One side of a robot's wrist is an open room with a toothed belt. It needs a lid that keeps paint dust out and comes off for a belt change.

Datum: the wrist pivot, on the joint face; x forwards.
- Outline of the face: radius 90 round the pivot and 76 round a point at x = −175, joined by hollow arcs of radius 700.
- Fourteen tapped M6 holes: (82, 0), (62.8, ±52.7), (14.2, ±80.8), (−44, ±75), (−104, ±69), (−163.2, ±67), (−218.7, ±52.1), (−243, 0).
- Two 76 mm pulleys, at the pivot and at x = −175, and an idler between them stand 4.5 mm proud of the face.
- A closable M16 × 1.5 opening on the pivot's axis.
- The wrist reaches between panels: at most 20 mm high, with nothing to catch on.
- 300 a year.

The lid follows a curved outline, is hollow beneath and has softened edges, so it is sand-cast in A356. At 300 a year a simple pattern is enough. Only the joint face, the screw holes and the plug's opening are machined.

It is 16 mm high. The hollow is 6 mm deep, which clears the pulleys by 1.5 mm and leaves a 10 mm plate above. That is thick for a cover, but it pours easily and takes a knock against a panel. A rim about 19 mm wide carries the screws and seals on the face.

The upper edge slopes inwards over its last 7 mm, so that it glides off an obstacle. The fourteen M6 heads are sunk 10 mm for the same reason, and grip 6 mm of metal. In counterbores 8 mm deep, the outer edges of twelve heads would stand at least 0.5 mm out of the slope and could catch. At 10 mm these edges lie 1.3 mm under it, which is enough, since a sand-cast slope can lie 1 mm off. The screws are 16 mm long, and reach 10 mm into the wrist's 14 mm threads; 20 mm screws would run to the very end of them. The plug for the pivot opening sits in its thread, 1.5 mm below the surface.

The model, in CadQuery:

```python
"""Belt cover."""

import math
import cadquery as cq

CLEARANCE = 6.6
COUNTERBORE = 11


def polar(radius, angle):
    return radius * math.cos(math.radians(angle)), radius * math.sin(math.radians(angle))


SKIN = 1.5
FLUSH_PLUG = (16, 8)

CROSS_X = -175
COVER_THICK = 16
ARM_R, NECK_R, WAIST_R = 90, 76, 700


def arm_outline(z, grow=0):
    """Two circles, round the wrist pivot and the point at x = CROSS_X, and a waist between them."""
    big, small, waist = ARM_R + grow, NECK_R + grow, WAIST_R - grow
    x = ((big + waist) ** 2 - (small + waist) ** 2 + CROSS_X**2) / (2 * CROSS_X)
    y = math.sqrt((big + waist) ** 2 - x * x)
    ax, ay = x * big / (big + waist), y * big / (big + waist)
    bx, by = CROSS_X + (x - CROSS_X) * small / (small + waist), y * small / (small + waist)
    return (
        cq.Workplane("XY", origin=(0, 0, z))
        .moveTo(ax, -ay)
        .threePointArc((big, 0), (ax, ay))
        .threePointArc((x, y - waist), (bx, by))
        .threePointArc((CROSS_X - small, 0), (bx, -by))
        .threePointArc((x, waist - y), (ax, -ay))
        .close()
        .val()
    )


def arm_loft(*sections):
    """A ruled loft through outlines (z, grow)."""
    return cq.Workplane(obj=cq.Solid.makeLoft([arm_outline(z, grow) for z, grow in sections], True))


BELT_COVER_SPOTS = [
    *(polar(ARM_R - 8, angle) for angle in (0, 40, 80)),
    (-44, 75),
    (-104, 69),
    *((CROSS_X + x, y) for x, y in (polar(NECK_R - 8, angle) for angle in (80, 130, 180))),
]
COVER_BOLTS = [*BELT_COVER_SPOTS, *((x, -y) for x, y in BELT_COVER_SPOTS[::-1] if y > 1)]
BOLT_SUNK = COVER_THICK - 6  # sunk until the heads' outer edges lie under the slope
COVER_STOCK = 2

body = arm_loft((-COVER_STOCK, 0.5), (9, 0), (14, -4), (COVER_THICK, -12))
body = body.cut(arm_loft((-COVER_STOCK, -18), (6, -22)))

# the joint face, machined
body = body.cut(cq.Workplane("XY").rect(700, 700).extrude(-COVER_STOCK))

top = cq.Workplane("XY", origin=(0, 0, COVER_THICK))
body = body.copyWorkplane(top).pushPoints(COVER_BOLTS).cboreHole(CLEARANCE, COUNTERBORE, BOLT_SUNK)

# for a sunk taper plug M16 x 1.5, which seals in its thread
body = body.copyWorkplane(top).pushPoints([(0, 0)]).cboreHole(FLUSH_PLUG[0], 22, SKIN)

result = body
```
